- Fills two gaps, each 7 mm long, on the same pump shaft, so that one end screw at each end can clamp everything in line.
- The shaft is 18.98 mm in both places.
- First gap: between a ball bearing's inner ring (28.6 mm outside) and a counterweight. The spacer must not touch the outer ring, and a fixed ring with a 41 mm bore surrounds it.
- Second gap: between a fan and a washer of 22 mm diameter. A 6 mm wide key runs 2.5 mm into this gap; its top is 12 mm from the shaft axis.
- Clamping force up to 9 kN; 1,425 rpm.
- Indoor cooling air. Needed: 2,000 a year, preferably of one kind.

Only the second gap has a key in it, but a keyway does no harm in the first. One part therefore serves both: a 7 mm ring with a 19 mm bore and a keyway right through.

The outside diameter is settled from two sides. It has to stay under the bearing's 28.6 mm inner ring, and it needs metal over the keyway, whose roof is 12.3 mm from the axis. At 28 mm there is 1.3 mm left at the keyway's corners; at 25 mm they would break through.

Turning from free-cutting steel bar suits a plain ring. The keyway is cut afterwards, 6.05 mm wide, and the part is blackened against rust.

The hardest-pressed place is under the 22 mm washer, which bears on about 88 mm² once the keyway is taken off: 9,000 / 88 = 102 MPa, which the steel carries.

The model, in build123d:

```python
"""Shaft spacer."""

from math import hypot
from build123d import *

CUT = Mode.SUBTRACT
END_D = 19
SPACER_D = 28
SPACER_L = 7
KEYWAY_W = 6.05
KEY_ROOF = 12.3


def corners(width, height, centre=(0, 0)):
    return [(centre[0] + i * width / 2, centre[1] + j * height / 2) for i, j in ((1, 1), (-1, 1), (-1, -1), (1, -1))]


def profile(outline, plane=Plane.XY):
    with BuildSketch(plane) as sketch:
        with BuildLine():
            for a, b in zip(outline, [*outline[1:], outline[0]]):
                if len(b) == 3:
                    RadiusArc(a[:2], b[:2], -b[2])
                elif hypot(b[0] - a[0], b[1] - a[1]) > 1e-6:
                    Line(a[:2], b)
        make_face()
    return sketch.sketch


def prism(outline, z0, z1, taper=0):
    """An outline extruded from z0 to z1, narrowing by its draft."""
    with BuildPart() as part:
        extrude(profile(outline, Plane.XY.offset(z0)), z1 - z0, dir=(0, 0, 1))
        if taper:
            draft(part.faces().filter_by(Axis.Z, reverse=True), Plane.XY.offset(z0), taper if z1 > z0 else -taper)
    return part.part


def rod(d, z0, z1, places=((0, 0),), mode=Mode.ADD, on=Location()):
    with Locations(*[on * Pos(x, y, (z0 + z1) / 2) for x, y in places]):
        Cylinder(d / 2, abs(z1 - z0), mode=mode)


def hole(d, z0, z1, places=((0, 0),), on=Location()):
    rod(d, z0, z1, places, CUT, on)


def keyed_bore(length, play=0):
    hole(END_D + play, 0, length)
    add(prism(corners(KEY_ROOF, KEYWAY_W + play, (KEY_ROOF / 2, 0)), 0, length), mode=CUT)


with BuildPart() as spacer:
    rod(SPACER_D, 0, SPACER_L)
    keyed_bore(SPACER_L)

result = spacer.part
```
